This part closes the head of a delivery robot, above a curved door that turns 96 degrees about the robot's axis. 2,000 a year.

Datum: robot axis and floor; y toward the door, mm.

- Foot: radius 204, on a plane 845 high at the axis that falls 0.42 per mm toward the door. Two rails at x ±200 to ±203 carry it.
- Door: radius 197 up to 830 high, then a shoulder of radius 48 and a roof that rises at 18 degrees inward to radius 118, over ±50 degrees when shut. It stays visible from above and turns under this part.
- Touch panel 192 x 120, with posts at ±101, ±42, passes through at y -81.5. The screen bracket under it clamps it against this part, on a plane that falls 10 degrees toward the door and lies 941 high at y -83.
- Speakers, 40 square, at (±150, -48).
- Seven microphones: (0, 50), and six 38 round it.
- M4 stay at (-178, 22), 901 high.
- The front cover's upper edge, 3 thick, needs backing.
- Load: a 40 N push. Spilt drinks.

The door decides most of this shape. A notch over ±45.5 degrees, outside a radius that the draft brings to 130 mm at the lip, shows the shut door's roof and still overlaps its edge by 12 mm. Round the notch the wall turns down as a lip that ends 3 mm above the door. Beside the door's shoulder, where the lip runs out into the wall, the gap narrows to 1.9 mm. At the foot the cap's inside, at radius 201, passes the door with 4 mm.

It is one ABS moulding with 3 mm walls. All openings, ribs and the lip follow the upright pull, so no slides are needed.

The top falls 15 degrees toward the door and is domed on a radius of 1,800 mm, so drinks run off. A window of 214 x 126 mm lets the panel and its posts through. The speakers sit on pairs of ribs under 2 mm holes, and smaller blind dimples let each grille fade out. Four ribs reach 8 mm below the foot and back the front cover's edge. A boss takes a melted-in M4 insert for the stay.

Bare microphone holes and grilles would let spilt drinks into the head, and 20 of each grille's 55 holes lie beyond the speaker. So water-repellent acoustic mesh is bonded under them before the speakers and microphones go in: 35 x 70 mm between each pair of ribs, and a disc of 90 mm under the microphone holes. The strips are glued along their rims, which reach at least 1.4 mm past the holes, and the disc all over but for 6 mm at each hole. The mesh is bought to hold back 200 mm of water; a drink that falls 150 mm onto a hole strikes with about 150 mm.

CAD program (build123d, mm):

```python
"""Top cap."""

import math
from functools import cache
from build123d import *

WALL = 3
DRAFT = 1
SHUT_OFF = 3  # lean of an edge along which the halves of a mould shut on each other
ROOT_R = WALL / 2  # in the inside corners between moulded walls
SEAM = 0.5  # gap between two covers
FAR = 300  # beyond the widest cover
SHOULDER_Z = 857  # from here up the speaker and microphone holes are cut
HEAD_R = 204  # front cover and foot of the cap
HEAD_SEAM_Z, HEAD_SEAM_SLOPE = 845, 0.42
TOP_Z, TOP_SLOPE, TOP_R, TOP_SHIFT = 923, 0.27, 197, 7
CROWN, CROWN_R, CAP_EDGE_R = 11, 1800, 7
NOTCH_R, NOTCH_ANGLE, NOTCH_CORNER, NOTCH_FOOT, NOTCH_EDGE_R = 131.5, 45.5, 13, 750, 4
LIP_RUN_OUT = 15  # degrees up the door's shoulder
SCREEN_AT = (0, -80, 959)
SCREEN_TILT = 10
PANEL_SEAT = 18
CAP_WINDOW, CAP_WINDOW_Y = (214, 126, 6), -81.5
SPEAKER_AT, GRILLE, GRILLE_PITCH, GRILLE_D = (150, -48), (16, 32), 6, 2
DIMPLES, DIMPLE_D, DIMPLE_DEPTH = (24, 54), 1.4, 0.8  # the grille fades out in blind holes
MIC_Y, MIC_R, MIC_D = 50, 38, 2.2
CAP_STAY, CAP_STAY_L = (-178, 22), 55
CAP_RIB, CAP_RIB_DROP, CAP_RIB_ANGLES = (8, 1.6), 8, (220, 250, 290, 320)  # they reach down behind the front cover and back its upper edge
DOOR_R = 197
DOOR_SHOULDER_Z = 830
DOOR_SHOULDER_R = 48
DOOR_ROOF_ANGLE = 18
DOOR_INNER_R = 118
PLATE_T = 3
DECK_Z = 189
DOOR_DECK_Z = 464
SHELF_Z = 513
ROOF_Z = 843
DECK_TOP, DOOR_DECK_TOP, SHELF_TOP, ROOF_TOP = (z + PLATE_T for z in (DECK_Z, DOOR_DECK_Z, SHELF_Z, ROOF_Z))
Z = (0, 0, 1)
SCREEN = Plane(SCREEN_AT, x_dir=(1, 0, 0), z_dir=(0, math.sin(math.radians(SCREEN_TILT)), math.cos(math.radians(SCREEN_TILT))))
TOP = Plane((0, 0, TOP_Z), x_dir=(1, 0, 0), z_dir=(0, TOP_SLOPE, 1))


def polar(radius, angle):
    return radius * math.cos(math.radians(angle)), radius * math.sin(math.radians(angle))


def peg(start, way, length, diameter, draft=0):
    """A cylinder from start along way; with draft it widens as it goes."""
    at = Plane(start, z_dir=way)
    if draft:
        return Solid.make_cone(diameter / 2, diameter / 2 + length * math.tan(math.radians(draft)), length, at)
    return Solid.make_cylinder(diameter / 2, length, at)


def across(points, reach=FAR):
    """A prism along x through corners (y, z)."""
    with BuildPart() as body:
        with BuildSketch(Plane.YZ):
            Polygon(*points, align=None)
        extrude(amount=reach, both=True)
    return body.part


@cache
def crown(inset=0):
    centre = TOP.origin + TOP.z_dir * (CROWN - CROWN_R)
    return Solid.make_sphere(CROWN_R - inset, Plane(centre, x_dir=-TOP.z_dir, z_dir=TOP.y_dir), -90, 90)


def crown_z(x, y, inset=0):
    centre = TOP.origin + TOP.z_dir * (CROWN - CROWN_R)
    return centre.Z + math.sqrt((CROWN_R - inset) ** 2 - x**2 - (y - centre.Y) ** 2)


def under_crown(x, y, depth):
    """The plane that lies parallel to the cap's top, so deep under it."""
    centre, at = TOP.origin + TOP.z_dir * (CROWN - CROWN_R), Vector(x, y, crown_z(x, y, depth))
    normal = (at - centre).normalized()
    return Plane(at, x_dir=Vector(0, 1, 0).cross(normal), z_dir=normal)


@cache
def head(inset=0):
    with BuildPart() as body:
        for radius, y, z, slope in ((HEAD_R, 0, HEAD_SEAM_Z, HEAD_SEAM_SLOPE), (TOP_R, TOP_SHIFT, TOP_Z + CROWN + WALL, TOP_SLOPE)):
            with BuildSketch(Plane((0, y, z - slope * y), x_dir=(0, 1, -slope), z_dir=(0, slope, 1))):
                Ellipse((radius - inset) * math.hypot(1, slope), radius - inset)
        loft(ruled=True)
        add(crown(inset), mode=Mode.INTERSECT)
        fillet(body.faces().filter_by(GeomType.SPHERE)[0].edges(), CAP_EDGE_R - inset)
    return body.part


def door_sector(half_angle, radius, corner=0, grow=0, foot=0, draft=0):
    """An upright prism: the sector toward +y, outside the radius."""
    with BuildPart() as body:
        with BuildSketch(Plane.XY.offset(foot)) as plan:
            Polygon((0, 0), polar(2 * FAR, 90 - half_angle), polar(2 * FAR, 90 + half_angle), align=None)
            Circle(radius, mode=Mode.SUBTRACT)
            if corner:
                fillet(plan.vertices().sort_by(Axis.Y)[:2], corner)
            if grow:
                offset(amount=grow)
        extrude(amount=4 * FAR - foot, taper=-draft)
    return body.part


def cap_window(grow=0, taper=0):
    width, depth, corner = CAP_WINDOW
    with BuildPart() as body:
        with BuildSketch(Plane((0, CAP_WINDOW_Y, TOP_Z))):
            RectangleRounded(width + 2 * grow, depth + 2 * grow, corner + grow)
        extrude(amount=70, taper=taper)
    return body.part


def door_notch(grow=0):
    return door_sector(NOTCH_ANGLE, NOTCH_R, NOTCH_CORNER, grow, NOTCH_FOOT, 0.6 * DRAFT)


def grille_holes(half_axes):
    rise = GRILLE_PITCH * math.sin(math.radians(60))
    grid = [((i + j % 2 / 2) * GRILLE_PITCH, j * rise) for i in range(-5, 5) for j in range(-10, 11)]
    return [(side * (SPEAKER_AT[0] + x), SPEAKER_AT[1] + y) for side in (-1, 1) for x, y in grid if math.hypot(x / half_axes[0], y / half_axes[1]) < 1]


@cache
def door_room():
    """What the cap's lip leaves free for the door. Below the door's shoulder the lip runs out into the wall."""
    centre, r = Vector(DOOR_R - DOOR_SHOULDER_R, DOOR_SHOULDER_Z), DOOR_SHOULDER_R + WALL
    start, middle, end = (centre + Vector(polar(r, a)) for a in (LIP_RUN_OUT, 40, 90 - DOOR_ROOF_ANGLE))
    top = end.Y + (end.X - DOOR_INNER_R) * math.tan(math.radians(DOOR_ROOF_ANGLE))
    foot = start.X + (start.Y - NOTCH_FOOT) * math.tan(math.radians(SHUT_OFF))
    with BuildPart() as body:
        with BuildSketch(Plane.XZ):
            with BuildLine():
                ThreePointArc(start, middle, end)
                Polyline(end, (DOOR_INNER_R, top), (0, top), (0, NOTCH_FOOT), (foot, NOTCH_FOOT), start)
            make_face()
        revolve(axis=Axis.Z)
    return body.part


def above_head_seam(edge):
    return edge.center().Z > HEAD_SEAM_Z + WALL - HEAD_SEAM_SLOPE * edge.center().Y


@cache
def cap_body():
    with BuildPart() as body:
        add(head())
        add(door_notch(), mode=Mode.SUBTRACT)
        fillet([e for e in body.edges(Select.NEW) if above_head_seam(e)], NOTCH_EDGE_R)
    return body.part


def speaker_plane(side):
    return under_crown(side * SPEAKER_AT[0], SPEAKER_AT[1], WALL + 4)


@cache
def make_top_cap():
    with BuildPart() as ribs:
        for angle in CAP_RIB_ANGLES:
            x, y = polar(HEAD_R - WALL - SEAM - CAP_RIB[0] / 2, angle)
            with BuildSketch(Plane((x, y, HEAD_SEAM_Z - HEAD_SEAM_SLOPE * y - CAP_RIB_DROP))):
                Rectangle(*CAP_RIB, rotation=angle)
            extrude(amount=80, taper=-0.6 * DRAFT)
    with BuildPart() as inside:
        add(head(WALL))
        add(door_notch(WALL - SEAM), mode=Mode.SUBTRACT)  # lip, turned down round the door opening
        fillet([e for e in inside.edges(Select.NEW) if above_head_seam(e)], ROOT_R)
    with BuildPart() as room:
        add(inside.part)
        add(head(WALL) & door_room())
        add(cap_window(2, -DRAFT).split(SCREEN.offset(-PANEL_SEAT)), mode=Mode.SUBTRACT)  # rim on which the screen bracket bears
        fillet(room.edges(Select.NEW), ROOT_R)
        for side in (-1, 1):  # two ribs carry each speaker
            for x in (-1, 1):
                with BuildPart(mode=Mode.PRIVATE) as rib:
                    with BuildSketch(Plane((side * SPEAKER_AT[0] + x * (GRILLE[0] + 3), SPEAKER_AT[1], TOP_Z))):
                        Rectangle(1.6, 40)
                    extrude(amount=30, taper=-DRAFT / 2)
                    split(bisect_by=speaker_plane(side))
                add(rib.part, mode=Mode.SUBTRACT)
        add(peg((*CAP_STAY, ROOF_TOP + CAP_STAY_L), (0, 0, 1), 30, 9.6, DRAFT), mode=Mode.SUBTRACT)
        add(ribs.part, mode=Mode.SUBTRACT)
    with BuildPart() as cap:
        add(cap_body())
        add(room.part, mode=Mode.SUBTRACT)
        add(ribs.part & across([(-FAR, 0), (0, 0), *[(y, HEAD_SEAM_Z + WALL - HEAD_SEAM_SLOPE * y) for y in (0, -FAR)]]))
        add(cap_window(0, -DRAFT), mode=Mode.SUBTRACT)
        add([peg((*at, crown_z(*at, DIMPLE_DEPTH)), Z, WALL, DIMPLE_D) for at in grille_holes(DIMPLES) if at not in grille_holes(GRILLE)], mode=Mode.SUBTRACT)
        add(peg((*CAP_STAY, ROOF_TOP + CAP_STAY_L), (0, 0, 1), 11, 5), mode=Mode.SUBTRACT)  # for an M4 insert
        with BuildSketch(Plane.XY.offset(SHOULDER_Z)):  # water-repellent mesh is bonded under these holes
            with Locations(*grille_holes(GRILLE)):
                Circle(GRILLE_D / 2)
            with Locations((0, MIC_Y)):
                Circle(MIC_D / 2)
                with PolarLocations(MIC_R, 6, 30):
                    Circle(MIC_D / 2)
        extrude(amount=FAR / 2, mode=Mode.SUBTRACT)
    return cap.part


result = make_top_cap()
```
